- Upright arm on a scrubbing robot's brush deck. Two parallel links guide the deck through it.
- Datum: the deck plate's top, directly below the two pivots. The arm is fixed to the plate for good.
- Pivots: M8 shoulder screws with jam nuts, 48.4 and 103.4 mm up. The links are 24 mm wide, lie against one face of the arm and run rearward.
- The deck plate's edge is 28 mm ahead of the datum. Behind it there is ample room.
- Worst load: the brushes catch on a sill, and the floor pushes back with 333 N on this arm's share, 77 mm below the datum.
- Constantly wet with detergent.
- Needed: 300 a year.

Permanent wetness and a welded joint to the deck lead to stainless sheet, laser-cut from 6 mm.

The load acts 125 mm below the lower pivot, so it gives 333 × 0.125 = 42 Nm there. The upper link answers with about 760 N at 55 mm, and the lower one carries about 1,090 N. At the lower pivot the arm is 58 mm wide, and the bending stress is roughly 12 MPa. Strength is no issue; 6 mm is there to give the M8 threads some length, with the jam nuts behind them.

The arm tapers from a 77 mm foot to a 30 mm top. The foot reaches 22 mm forward, which leaves 6 mm of deck plate for the weld, and 55 mm rearward, where there is room. The top ends 15 mm above the upper pivot. I have the threads tapped after welding, in line with the opposite arm, because the links would bind on a crooked pair.

The model, in CadQuery:

```python
"""Deck arm."""

from math import radians, sin
import cadquery as cq

PLATE_T = 6
DECK_Z = 72
DECK_T = 5
DECK_TOP = DECK_Z + DECK_T
DECK_LINK = 125
DECK_SLOPE = 9
DECK_PIVOT_Z = (145, 200)
DECK_DROP = DECK_LINK * sin(radians(DECK_SLOPE))


low, high = (z - DECK_DROP - DECK_TOP for z in DECK_PIVOT_Z)
arm = (
    cq.Workplane("YZ")
    .polyline([(-55, 0), (22, 0), (15, high + 15), (-15, high + 15)])
    .close()
    .pushPoints([(0, low), (0, high)])
    .circle(8 / 2)
    .extrude(PLATE_T / 2, both=True)
    .edges("|X")
    .edges(">Z")
    .fillet(12)
)

result = arm
```
